- A closed circuit breaker must not be racked: a plate on a pivoting shaft then blocks the truck's drive. This part carries the shaft's front end and takes the blocking force.
- Datum: the shaft's axis. The tray's floor lies 23 mm below it, and the housing's sill 22 mm above. Both have holes 14 mm to either side of the axis, 6.4 mm in the floor and 6.6 mm in the sill.
- The steel shaft is 12 mm thick and turns 14°.
- The plate's rib, 4 mm thick, ends against one face of the bearing, from 6 to 22 mm off the axis; its outer corner is rounded to a radius of 1 mm. A 21 mm washer on the shaft's end faces the other side. Rib and washer are 16.6 mm apart.
- A crank forced with 25 N m gives 6.4 kN along the shaft, either way (10 mm lead, 41% efficiency).
- Up to 40 °C, dust, condensation.
- Yearly need: 1500.

The thrust is the main load, so the bearing is a solid block that fills the height between floor and sill and is screwed to both. They share the 6.4 kN almost equally: 6.4 × 23 / 45 = 3.3 kN goes to the sill.

It is milled from 6061-T6 and measures 16 x 45 x 45 mm. The thickness leaves 0.6 mm of end play between rib and washer. The width backs the rib over its whole reach of 22 mm. Only 4 x 14.9 mm of the rib touches, which gives 6400 / 60 = 107 MPa, well below the alloy's yield of about 275 MPa. The washer, on the other face, spreads the load much further.

The bore is 12.2 mm, loose enough for a shaft that only swings 14°.

Top and bottom each have two M6 threads, 28 mm apart. They are 12 mm deep, twice the screw's diameter, because aluminium threads are weaker than steel ones. At least 7 mm of metal remains between these holes and the bore.

The part in build123d (millimetres):

```python
"""Lock bearing. Stands between tray and sill, and takes the 6.4 kN of a crank that is forced against the lock. The shaft's axis is x"""

from math import radians, sin, tan
from build123d import *

BASE_Z = 53
TRAY_T = 2
TRAY_Z0 = 6
TRAY_FLOOR_Z = TRAY_Z0 + TRAY_T
LOCK_Z = 31
LOCK_SHAFT_D = 12
LOCK_BEARING_T = 16
LOCK_BEARING_W = 45
LOCK_SCREW_PITCH = 28
LOCK_SCREW_THREAD = 12
Z = Vector(0, 0, 1)
CUT = Mode.SUBTRACT


def xy(z=0.0):
    return Plane.XY.offset(z)


def yz(x=0.0):
    return Plane.YZ.offset(x)


def outline(points, plane=Plane.XY):
    """A sketch through corners (u, v), or (u, v, radius) where they are round."""
    corners = []
    for before, here, after in zip(points[-1:] + points[:-1], points, points[1:] + points[:1]):
        p, r = Vector(*here[:2]), here[2] if len(here) > 2 else 0
        a, b = (Vector(*before[:2]) - p).normalized(), (Vector(*after[:2]) - p).normalized()
        half = radians(a.get_angle(b)) / 2
        corners.append([p + a * (r / tan(half)), p + (a + b).normalized() * (r / sin(half) - r), p + b * (r / tan(half))] if r else [p])
    with BuildSketch(plane) as sketch:
        with BuildLine():
            for corner, following in zip(corners, corners[1:] + corners[:1]):
                if len(corner) == 3:
                    ThreePointArc(*corner)
                if (corner[-1] - following[0]).length > 1e-6:
                    Line(corner[-1], following[0])
        make_face()
    return sketch.sketch


def circles(places, d, plane=Plane.XY):
    with BuildSketch(plane) as sketch:
        with Locations(*places):
            Circle(d / 2)
    return sketch.sketch


def windows(places, w, h, r=0.0, plane=Plane.XY):
    """Rectangles about the places; with r half the narrow side they are slots."""
    with BuildSketch(plane) as sketch:
        with Locations(*places):
            if 2 * r == min(w, h):
                SlotOverall(max(w, h), 2 * r, rotation=90 * (h > w))
            elif r:
                RectangleRounded(w, h, r)
            else:
                Rectangle(w, h)
    return sketch.sketch


def section(points):
    """Half the section of a round piece about z: corners (radius, z)."""
    return outline(points, Plane.XZ)


COARSE = {4: 0.7, 5: 0.8, 6: 1, 8: 1.25, 10: 1.5, 12: 1.75, 16: 2}
TAP_DRILL = {4: 3.3, 5: 4.2, 6: 5, 8: 6.8, 10: 8.5, 12: 10.2, 16: 14}


def drilled_end(d, z, way):
    """Corners of a section where a blind hole ends in the drill's point."""
    return [(d / 2, z), (0, z + way * d / 2 * tan(radians(20)))]


def tap_hole(d, depth, z=0.0, way=1):
    """Corners of a section from the mouth of a blind thread at z to the axis; it is drilled three pitches deeper."""
    return [(d / 2, z), (d / 2, z + way * depth), (TAP_DRILL[d] / 2, z + way * depth)] + drilled_end(TAP_DRILL[d], z + way * (depth + 3 * COARSE[d]), way)


ORIGIN = [(0, 0)]

floor, high = TRAY_FLOOR_Z - LOCK_Z, BASE_Z - TRAY_FLOOR_Z
with BuildPart() as part:
    extrude(windows(ORIGIN, LOCK_BEARING_T, LOCK_BEARING_W, plane=xy(floor)), high, dir=Z)
    extrude(circles(ORIGIN, LOCK_SHAFT_D + 0.2, yz()), LOCK_BEARING_T, both=True, mode=CUT)
    for z, way in ((floor, 1), (floor + high, -1)):
        hole = revolve(section([(0, z)] + tap_hole(6, LOCK_SCREW_THREAD, z, way)), mode=Mode.PRIVATE)
        with GridLocations(0, LOCK_SCREW_PITCH, 1, 2):
            add(hole, mode=CUT)

result = part.part
```
